- Job: holds the lower edge of a boiler's lift-off casing in place on the frame. Hooks above carry the casing's weight.
- Datum: the front face of the frame's flange, on the pin's axis.
- Frame: steel flange 1 mm thick with a 4.3 mm hole, open behind for a tool.
- Casing: carries a rubber socket with a 5.7 mm bore, which lies from 0.2 to 7.2 mm in front of the datum when closed.
- Motion: the casing is pushed straight on by hand and may arrive 1 mm off centre. It must stay put without rattling and pull off again by hand.
- Load: light side knocks only.
- Environment: dry, indoors, warm.
- Quantity: two per boiler, 40,000 a year.

The rubber socket does the gripping, so the pin only has to be round, smooth and slightly too big. I make the head 6 mm in diameter, which spreads the 5.7 mm bore by 0.15 mm all round. It keeps that diameter for 8 mm, past the socket's far end at 7.2 mm.

The last 3 mm taper to a 3 mm tip. That tip still finds the bore when the casing is 1.35 mm off centre.

Behind the head a 4 mm shank, 7 mm long, goes through the flange and takes a 5 mm high M4 lock nut, with 1 mm to spare. The step from 6 to 4 mm is the shoulder that seats on the sheet. A small chamfer starts the nut. But a lock nut drags on the thread all the way, and a round, smooth head gives nothing to hold, so a plain pin would turn with the nut. The tip therefore has a screwdriver slot 1 mm wide and 2 mm deep. The taper is only 5 mm across at the slot's floor, so the slot stays out of the part that spreads the rubber.

At 40,000 a year I cold-head it from low-carbon steel wire, which wastes far less metal than turning 6 mm bar. The slot is sawn after heading and deburred before plating, so that its edges don't cut the rubber. Zinc plating, 8 µm thick, is enough indoors.

The part in FreeCAD (millimetres):

```python
"""Locating pin."""

import FreeCAD as App
import Part
from FreeCAD import Vector

PIN_D = 6
PIN_L = 11
PIN_SHANK = 7
SLOT_W = 1
SLOT_DEEP = 2

# A profile of (radius, z), revolved.
profile = [
    (0, -PIN_SHANK),
    (1.6, -PIN_SHANK),
    (2, 0.5 - PIN_SHANK),
    (2, 0),
    (PIN_D / 2, 0),
    (PIN_D / 2, PIN_L - 3),
    (1.5, PIN_L),
    (0, PIN_L),
]
points = [Vector(r, 0, z) for r, z in profile]
face = Part.Face(Part.makePolygon(points + [points[0]]))
pin = face.revolve(Vector(0, 0, 0), Vector(0, 0, 1), 360)

# A screwdriver slot in the tip, to hold the pin while the nut is run on.
slot = Part.makeBox(
    PIN_D, SLOT_W, 2 * SLOT_DEEP, Vector(-PIN_D / 2, -SLOT_W / 2, PIN_L - SLOT_DEEP)
)

result = pin.cut(slot)
Part.show(result)
```
